We need the input shaft of a small friction planetary gear in a prosthetic hand. It takes 11.5 mN m at up to 11,000 rpm from a belt pulley and drives three smooth rollers at 13:1.

Measure along the axis from the rollers' inner faces:
- Rollers: 7.92 mm across, 0 to 3.4 mm, edges broken by 0.3. Their centres orbit at 4.675 mm, and each is pressed inward with 135 N. Under load their outer track is 17.28 mm.
- Ball bearings, 3 mm bore: 4.7 to 7.2 and 11.75 to 14.25 mm.
- Pulley, 3.03 mm bore with a set screw: 7.25 to 11.7 mm.
- The roller carrier's face lies at −0.1 mm, and nothing may touch it.

There is a film of traction oil. We build 500 a year.

The ratio sets the sun: 13 = 1 + 17.28 / d gives 1.44 mm. That is 0.01 more than the room between the rollers, which they take up by flattening.

Each roller presses 135 N on 2.8 mm of line contact, about 1700 MPa against so small a radius. That calls for through-hardened bearing steel, 100Cr6, turned, hardened, then ground on sun and journal. Sun and shaft are one piece, since no joint fits inside 1.44 mm. Torsion there is only 20 MPa.

Behind the rollers, at 3.7 mm, it steps up to one plain journal of 3.002 mm. That presses lightly into both bearings and slides into the pulley. The shaft is 14.2 mm long, with 0.1 mm broken off the sun's end and 0.2 off the journal's edges.

The model, in build123d:

```python
"""Sun shaft. z runs along its axis toward the pulley, and the rollers' inner faces lie at z = 13.4."""

import math
from collections import namedtuple
from build123d import *

LEAD_IN = 0.3
JOURNAL = {3: 3.002, 4: 4.004, 5: 5.008}
PITCH = {2: 0.4, 2.5: 0.45, 3: 0.5, 4: 0.7, 12: 0.75}
Round = namedtuple("Round", "outside inside", defaults=[()])  # steps (diameter, from, to) along the axis
SUN_D = 1.44
RECESS_D = 24.4
SUN_SHAFT = Round([(SUN_D, 13.4, 17.1), (JOURNAL[3], 17.1, 27.6)])


def contour(steps, side):
    """(radius, z) along the outside (side 1) or the bore (-1) of a round piece, with its edges chamfered."""
    points = []
    for k, (d, start, end) in enumerate(steps):
        corners = []
        for near in (k - 1, k + 1):
            drop = (d - steps[near][0]) / 2 * side if 0 <= near < len(steps) else d / 4
            corners.append(min(LEAD_IN, round((end - start) / 8, 1), round(drop / 4, 1)) if drop > 0 and d else 0)
        a, b = corners
        points += [(d / 2 - side * a, start), (d / 2, start + a), (d / 2, end - b), (d / 2 - side * b, end)]
    return list(dict.fromkeys(points))


def half_section(piece):
    """The section of a round piece on one side of its axis."""
    outside = contour(piece.outside, 1)
    inside = contour(piece.inside, -1) or [(0, outside[0][1]), (0, outside[-1][1])]
    on_axis = [p for p in inside if p[0] == 0]
    if piece.inside and on_axis:
        inside = [p for p in inside if p[0] or p in (on_axis[0], on_axis[-1])]
    with BuildSketch(Plane.XZ, mode=Mode.PRIVATE) as sketch:
        Polygon(*outside, *inside[::-1], align=None)
    return sketch.sketch


def pilot(holes):
    """Diameter of the drill that goes before a tap or reamer, and how much deeper it goes."""
    return (holes.d - PITCH[holes.d], 3 * PITCH[holes.d]) if holes.kind == "tap" else (round(holes.d - (0.1 if holes.d < 3.5 else 0.2), 1), 0.8)


def sink(table):
    """Cuts a table of holes into the piece that is being built; seats get a lead-in."""
    for holes in table:
        depth, way = abs(holes.floor - holes.mouth), math.copysign(1, holes.mouth - holes.floor)
        mouths = [Plane(holes.plane.from_local_coords((*p, holes.mouth)), z_dir=holes.plane.z_dir * way) for p in holes.places]
        with Locations(*mouths):
            if holes.kind == "sink":
                Cone(0, holes.d / 2, depth, align=(Align.CENTER, Align.CENTER, Align.MAX), mode=Mode.SUBTRACT)
                continue
            Cylinder(holes.d / 2, depth, align=(Align.CENTER, Align.CENTER, Align.MAX), mode=Mode.SUBTRACT)
            if holes.kind in ("tap", "ream"):
                d, deeper = pilot(holes)
                Cylinder(d / 2, depth + deeper, align=(Align.CENTER, Align.CENTER, Align.MAX), mode=Mode.SUBTRACT)
            if lead_in(holes):
                Cone(holes.d / 2, holes.d / 2 + LEAD_IN, LEAD_IN, align=(Align.CENTER, Align.CENTER, Align.MAX), mode=Mode.SUBTRACT)


def lead_in(holes):
    return holes.kind in ("ream", "fine") and holes.d > 2.9 or holes.kind == "bore" and 6 <= holes.d < RECESS_D


piece = SUN_SHAFT
holes = ()

with BuildPart() as part:
    revolve(half_section(piece), Axis.Z)
    sink(holes)

result = part.part
```
